- Holds the vertical focus slide of a microscope on its column.
- Datum: column face, centre line, level with the slide's lower end; y forward, z up.
- Column: 60 mm wide, two slots at x ±15 with 8.2 mm mouths, M6 nuts at any height.
- Slide: 56 wide, 204 high, its back at y 32. M4 threads at x ±19, z 46 and 166; holes for 3 mm dowels at x −19, z 21 and 191.
- The slide is fitted to this part on the bench. Both then go on the column from the front, and a key must reach every column bolt.
- A motor cover stands above the slide, up to z 263, just in front of y 32.
- Room: 64 wide, z −57 to 341.
- Load, 172 mm in front of the column: 89 N down, or 520 N down if the rising head is caught.
- The slide must stand parallel to the column.
- 40 a year.

The slide hides the middle of this part, so the column bolts go above and below it. The body is 60 × 32 mm and 301 mm high. Its upper M6 pair sits at z 278, clear of the motor cover, in counterbores that leave 10 mm under the heads. The lower pair sits in a 10 mm thick foot that reaches 13 mm below the slide.

When the head is caught, the upper pair takes 520 × 172 / 291 = 307 N, little for two M6.

Two keys, 8 mm wide and 230 mm apart, enter one slot. With 0.2 mm of play they hold the part parallel within about 0.05°. Using one slot only, they don't depend on the slots' spacing.

The slide's M4 screws come from behind, also through 10 mm. A pocket of 22 × 144 mm takes out weight and leaves a 6 mm web.

It is milled from 6061 bar in two settings, one for each face.

CAD program (CadQuery, mm):

```python
"""Saddle. Its lower bolts lie in a foot under the focus slide, so a key reaches all four; two keys in one slot square it to the column.
The origin is the brief's, but the part is turned half round z: here y runs back toward the column, and x is reversed too."""

import cadquery as cq

CLEARANCE = {2: 2.4, 2.5: 2.9, 3: 3.4, 4: 4.5, 5: 5.5, 6: 6.6, 8: 9}
COUNTERBORE = {2: 4.4, 2.5: 5.2, 3: 6.2, 4: 8, 5: 10, 6: 11, 8: 14}
LEAD_IN = 0.3
TIGHT = 0.02
DOWEL = (3, 10)  # locating pins: half is pressed into one piece, and half slips into the other
COLUMN = 60
SLOT_PITCH = 30
BRACKET_T = 10  # the thickness of the foot, and what is left under the screw heads

# this part; heights here and in FOCUS count from the table under the machine, and the program takes off 219
SADDLE_T = 32
SADDLE_Z = (219, 520)
SADDLE_FOOT = 13
SADDLE_BOLTS = (213, 497)
SADDLE_KEYS = (239, 469)
SADDLE_KEY = (8, 2, 20)
SADDLE_DOWELS = (240, 410)
FOCUS_TOP = 423
FOCUS_RAILS = 38
FOCUS_BOLTS = (265, 385)

low, high = SADDLE_Z
lower, upper = (z - low for z in SADDLE_BOLTS)
width, rise, length = SADDLE_KEY
sink = SADDLE_T - BRACKET_T

back = cq.Workplane("XZ", origin=(0, -SADDLE_T, 0))
foot_back = cq.Workplane("XZ", origin=(0, -BRACKET_T, 0))
front = cq.Workplane("ZX")  # local x is z, and local y is x

saddle = (
    cq.Workplane("XY")
    .box(COLUMN, SADDLE_T, high - low, centered=(True, False, False))
    .translate((0, -SADDLE_T, 0))
)
foot = (
    cq.Workplane("XY")
    .box(COLUMN, BRACKET_T, SADDLE_FOOT, centered=(True, False, False))
    .translate((0, -BRACKET_T, -SADDLE_FOOT))
)
keys = (
    front.pushPoints([(z - low, SLOT_PITCH / 2) for z in SADDLE_KEYS])
    .rect(length, width)
    .extrude(rise)
)
saddle = saddle.union(foot).union(keys)

# lightening pocket
pocket_z = (50, FOCUS_TOP - low - 10)
pocket = (
    cq.Workplane("XY")
    .box(22, SADDLE_T - 6, pocket_z[1] - pocket_z[0], centered=(True, False, False))
    .edges("|Y")
    .fillet(7)
    .translate((0, -SADDLE_T, pocket_z[0]))
)
saddle = saddle.cut(pocket)

saddle = (
    saddle.copyWorkplane(foot_back)
    .pushPoints([(x, lower) for x in (-SLOT_PITCH / 2, SLOT_PITCH / 2)])
    .hole(CLEARANCE[6], BRACKET_T)
)
saddle = (
    saddle.copyWorkplane(back)
    .pushPoints([(x, upper) for x in (-SLOT_PITCH / 2, SLOT_PITCH / 2)])
    .cboreHole(CLEARANCE[6], COUNTERBORE[6], sink)
)
saddle = (
    saddle.copyWorkplane(front)
    .pushPoints([(z - low, x) for x in (-FOCUS_RAILS / 2, FOCUS_RAILS / 2) for z in FOCUS_BOLTS])
    .cboreHole(CLEARANCE[4], COUNTERBORE[4], sink)
)

# Holes of H7 with their lead-in; the drill's run-out is under them.
dowel_spots = [(FOCUS_RAILS / 2, z - low) for z in SADDLE_DOWELS]
d = DOWEL[0] - TIGHT
drill = round(d) - 0.15
depth = DOWEL[1] / 2
saddle = (
    saddle.copyWorkplane(back)
    .pushPoints(dowel_spots)
    .cskHole(d, d + 2 * LEAD_IN, 90, depth)
    .pushPoints(dowel_spots)
    .hole(drill, depth + 0.8)
)

result = saddle
```
